- Drives the hollow input sleeve of a robot's forearm reducer, and supports a second drive tube that turns inside it at another speed.
- Datum: the sleeve's end face, positive away from the reducer.
- Sleeve: 72 mm outside, four tapped M5 on a 58 mm circle.
- Pinion: module 1.5, 32 teeth, 72 mm from the axis, covering −1 to 13 mm.
- Tube bearing: 6806, 42 mm outside, 7 wide, from 0 to 7 mm.
- A neighbouring gear on the tube has a hub 39 mm across that comes to 9.5 mm, and teeth from 16 mm on.
- Housing bore: 108 mm.
- Peak torque about 16 N m, up to 2,500 rpm, greased.
- 1,500 a year.

Only 16 mm lie between the sleeve and the next gear, so this gear has to be pilot, bearing seat and toothed wheel in one thin disc. Its teeth follow from the centres: 2 × 72 / 1.5 − 32 = 64. They are 12 mm wide, which leaves 4 mm to the neighbour.

A ring 3 mm high reaches over the sleeve's 72 mm outside and centres the gear. On the same side a 42 mm seat, 7 mm deep, takes the tube's bearing. Behind it the bore narrows to 40 mm. That lip holds the outer ring, and clears the neighbour's hub by 0.5 mm. The four M5 heads are sunk 1 mm below the face.

Tooth force is only about 16 / 0.048 = 330 N, but the teeth run at 12.6 m/s through two shifts. So the 16MnCr5 blank is turned, hobbed and case-hardened. Pilot and bearing seat are then ground, and a gear shop grinds the flanks.

The model, in build123d:

```python
"""J4 gear. Here z runs toward the reducer, against the brief's datum: z = 0 is the face toward the neighbouring gear, and the sleeve's end face lies at z = 12."""

import math
from dataclasses import dataclass
from build123d import *

SHOULDER_OUT, SHOULDER_UP = 150, 565
LOWER_ARM = 870
ELBOW_OFFSET = 170
ARM_BACK = 22.5
FOREARM_DOWN = 58
WORLD = Location()
FLIP = Rot(180, 0, 0)
ALONG_X = Plane.YZ.location
SIDE = Plane.XZ.location
J2_AT = (-SHOULDER_OUT, SHOULDER_UP)
ARM = SIDE * Pos(*J2_AT) * Rot(0, 0, 90 - ARM_BACK)
ARM_TOP = ARM * Pos(LOWER_ARM, 0)
ELBOW = ARM_TOP * Rot(0, 0, 90 + ARM_BACK + FOREARM_DOWN)
FORE = ELBOW * Pos(0, -ELBOW_OFFSET) * ALONG_X  # z runs along J4
LEAD = 0.5
THREADS = {  # pitch, head, key, clearance hole, counterbore
    3: (0.5, 5.5, 2.5, 3.4, 6.5), 4: (0.7, 7, 3, 4.5, 8), 5: (0.8, 8.5, 4, 5.5, 10), 6: (1, 10, 5, 6.6, 11), 8: (1.25, 13, 6, 9, 14.5),
    10: (1.5, 16, 8, 11, 18), 12: (1.75, 18, 10, 13.5, 20), 16: (2, 24, 14, 17.5, 26), 20: (2.5, 30, 17, 24, 40)}
KEYS = {10: (3, 3, 1.8), 14: (5, 5, 3), 15: (5, 5, 3), 24: (8, 7, 4), 30: (5, 5, 3), 35: (10, 8, 5)}  # DIN 6885 width, height, depth; the 30 tube takes a small key


def up(z):
    return Pos(0, 0, z)


def polar(r, angle):
    return r * math.cos(math.radians(angle)), r * math.sin(math.radians(angle))


def circle_of(r, count, first=0):
    return [polar(r, first + k * 360 / count) for k in range(count)]


def corners_of(x0, x1, y0, y1, *radius):
    return [(x0, y0, *radius), (x1, y0, *radius), (x1, y1, *radius), (x0, y1, *radius)]


def seats(frame, points):
    return [frame * Pos(*p) for p in points]


@dataclass(eq=False)
class Screws:
    """A pattern of screws. Their heads bear on the seats, and the tapped piece begins a grip below."""
    name: str
    d: int
    length: int
    grip: float
    seats: list
    sunk: float = 0  # height of the counterbore over the seat
    spot: float = 0  # diameter of a spot face on the tapped piece
    through: float = 0  # the tap drill goes on to this depth
    fine: float = 0
    spare: float = 2  # pitches that the tap goes past the screw's tip

    @property
    def pitch(self):
        return self.fine or THREADS[self.d][0]

    @property
    def tapped(self):
        return self.length - self.grip + self.spare * self.pitch

    @property
    def tap_drill(self):
        return round(self.d - self.pitch + 0.01, 1)

    @property
    def drilled(self):
        return self.through or self.tapped + 2 * self.pitch

    @property
    def copies(self):
        return [f"{self.name}-{k + 1}" for k in range(len(self.seats))]


@dataclass(frozen=True)
class Teeth:
    module: float
    count: int
    backlash: float = 0.1

    @property
    def r(self):
        return self.module * self.count / 2

    @property
    def tip(self):
        return self.r + self.module

    @property
    def root(self):
        return self.r - 1.25 * self.module


@dataclass(eq=False)
class Reducer:
    """Cycloidal reducer with its own main bearings: output face at z = 0, input toward +z. Radii, and heights over that face."""
    joint: str
    kind: str
    ratio: int
    home: Location
    carrier: float
    body: tuple
    flange: tuple
    spigot: tuple
    input: tuple  # bore, outside, end
    grams: tuple  # case, carrier, input, one main bearing

    @property
    def name(self):
        return f"{self.kind}, ratio {self.ratio}, with angular-contact main bearings"

    @property
    def gap(self):
        return (min(self.body[0], self.spigot[0]) - self.carrier) / 2


J4_SEAT = 246
J4 = Reducer("J4", "hollow cycloidal reducer 400 N m", 59, FORE * up(J4_SEAT) * FLIP, 62, (79, 4), (94, 44, 70), (72, 92), (19, 36, 98), (4200, 4400, 1500, 230))
ELBOW_WHEEL = Teeth(1.5, 64, 0.06)
J4_PLANE = 136
ELBOW_FACE = 12
TUBE_SEAT = 30
SHAFT_SEAT = 15
RETAINER_HOLES = circle_of(21, 3, 60)
J4_GEAR_SCREWS = Screws("J4 gear screw", 5, 16, 6, seats(J4.home * up(J4.input[2] + 6), circle_of(29, 4, 45)), sunk=7)


def chamfered(corners):
    """Corners (x, y), (x, y, radius) or (x, y, -chamfer), with the chamfers worked out."""
    out = []
    for before, (x, y, *size), after in zip(corners[-1:] + corners[:-1], corners, corners[1:] + corners[:1]):
        if size and size[0] < 0:
            out += [(x - size[0] * (u - x) / math.hypot(u - x, v - y), y - size[0] * (v - y) / math.hypot(u - x, v - y)) for u, v, *_ in (before, after)]
        else:
            out.append((x, y, *size))
    return out


def outline(corners, on=WORLD):
    corners = chamfered(list(corners))
    if sum(a[0] * b[1] - a[1] * b[0] for a, b in zip(corners, corners[1:] + corners[:1])) < 0:
        corners.reverse()
    with BuildSketch() as sketch:
        Polygon(*[c[:2] for c in corners], align=None)
        for x, y, *radius in corners:
            if radius:
                fillet(sketch.vertices().sort_by_distance((x, y, 0))[0], radius[0])
    return on * sketch.sketch


def section(corners, on=WORLD):
    """Half section (radius, height) of a round body."""
    return outline(corners, on * SIDE)


def half_tooth(teeth, r, pitch_r=None):
    """Half the angle that an involute tooth of 20 degrees takes at radius r."""
    pitch_r = pitch_r or teeth.r
    base = pitch_r * math.cos(math.radians(20))
    rolled = [math.tan(a) - a for a in (math.acos(base / pitch_r), math.acos(min(1, base / r)))]
    return math.degrees((math.pi * teeth.module / 2 - teeth.backlash) / (2 * pitch_r) + rolled[0] - rolled[1])


def toothed(teeth, on=WORLD, socket=False):
    """A spur gear's outline, or that of the splined socket that takes it."""
    if socket:
        teeth = Teeth(teeth.module, teeth.count, -teeth.backlash)
    root, tip = (teeth.r - teeth.module - 0.1, teeth.tip + 0.2) if socket else (teeth.root, teeth.tip + 0.05)
    foot = max(root, teeth.r * math.cos(math.radians(20)))
    foot = root if foot < root + 0.1 else foot
    step, edges = 360 / teeth.count, []
    for k in range(teeth.count):
        rise, fall, coming = [[polar(r, a * step + side * half_tooth(teeth, r)) for r in (root, foot, (2 * foot + tip) / 3, tip)] for a, side in ((k, -1), (k, 1), (k + 1, -1))]
        edges += [Edge.make_three_point_arc(*rise[1:]), Edge.make_line(rise[3], fall[3]), Edge.make_three_point_arc(*fall[1:]), Edge.make_line(fall[0], coming[0])]
        edges += [Edge.make_line(*flank[:2]) for flank in (rise, fall) if foot > root]
    face = Face(Wire(edges))
    return on * (face if face.normal_at().Z > 0 else -face)


def cut_teeth(teeth, z0, z1):
    extrude(up(z0) * Face(Wire.make_circle(teeth.tip + 2), [toothed(teeth).outer_wire()]), z1 - z0, dir=(0, 0, 1), mode=Mode.SUBTRACT)


def keyway_of(shaft):
    """Width of the hub's keyway, and how far it reaches from the axis."""
    wide, high, deep = KEYS[shaft]
    return wide, shaft / 2 + high - deep + 0.3


def cut_keyway(shaft, z0, z1):
    wide, reach = keyway_of(shaft)
    extrude(outline(corners_of(0, reach, -wide / 2, wide / 2), up(z0)), z1 - z0, mode=Mode.SUBTRACT)


def sink(profile, places, home):
    """Takes a round tool's half section away at each place."""
    with BuildPart() as tool:
        revolve(section(profile), Axis.Z)
    with Locations(*[home.inverse() * place for place in places]):
        add(tool.part, mode=Mode.SUBTRACT)


def clear(home, *patterns):
    """Clearance holes, with their counterbores."""
    for s in patterns:
        hole, bore = [d / 2 for d in THREADS[s.d][3:]]
        top = [(0, s.sunk), (bore, s.sunk), (bore, 0), (hole, 0)] if s.sunk else [(0, 0.5), (hole, 0.5)]
        sink([*top, (hole, -s.grip - 0.5), (0, -s.grip - 0.5)], s.seats, home)


ELBOW_GEARS = {
    "J4": [(20, 0), (ELBOW_WHEEL.tip, 0, -LEAD), (ELBOW_WHEEL.tip, ELBOW_FACE, -LEAD), (41, ELBOW_FACE), (41, ELBOW_FACE + 3), (J4.input[1], ELBOW_FACE + 3, -LEAD),
           (J4.input[1], ELBOW_FACE), (21, ELBOW_FACE, -LEAD), (21, 5), (20, 5)],
    "J5": [(TUBE_SEAT / 2, 0), (ELBOW_WHEEL.tip, 0, -LEAD), (ELBOW_WHEEL.tip, ELBOW_FACE, -LEAD), (19.5, ELBOW_FACE), (19.5, 18.5), (17, 21), (TUBE_SEAT / 2, 21, -LEAD)],
    "J6": [(SHAFT_SEAT / 2, -1), (10.2, -1), (11.2, 0), (ELBOW_WHEEL.tip, 0, -LEAD), (ELBOW_WHEEL.tip, ELBOW_FACE, -LEAD), (SHAFT_SEAT / 2, ELBOW_FACE, -LEAD)]}
ELBOW_GEAR_SHAFTS = {"J5": TUBE_SEAT, "J6": SHAFT_SEAT}
RETAINER_ROOM, KEY_HOLE = (13, 29, 6), 8  # in the J6 gear: radii and depth of the ring groove over the retainer, and the holes for its screws
joint = "J4"

with BuildPart() as gear:
    revolve(section(ELBOW_GEARS[joint]), Axis.Z)
    cut_teeth(ELBOW_WHEEL, 0, ELBOW_FACE)
    if joint in ELBOW_GEAR_SHAFTS:
        cut_keyway(ELBOW_GEAR_SHAFTS[joint], -2, 21)
    else:
        clear(FORE * up(J4_PLANE), J4_GEAR_SCREWS)
    if joint == "J6":
        revolve(section(corners_of(*RETAINER_ROOM[:2], 0, RETAINER_ROOM[2])), Axis.Z, mode=Mode.SUBTRACT)
        with Locations(*RETAINER_HOLES):
            Hole(KEY_HOLE / 2)

result = gear.part
```
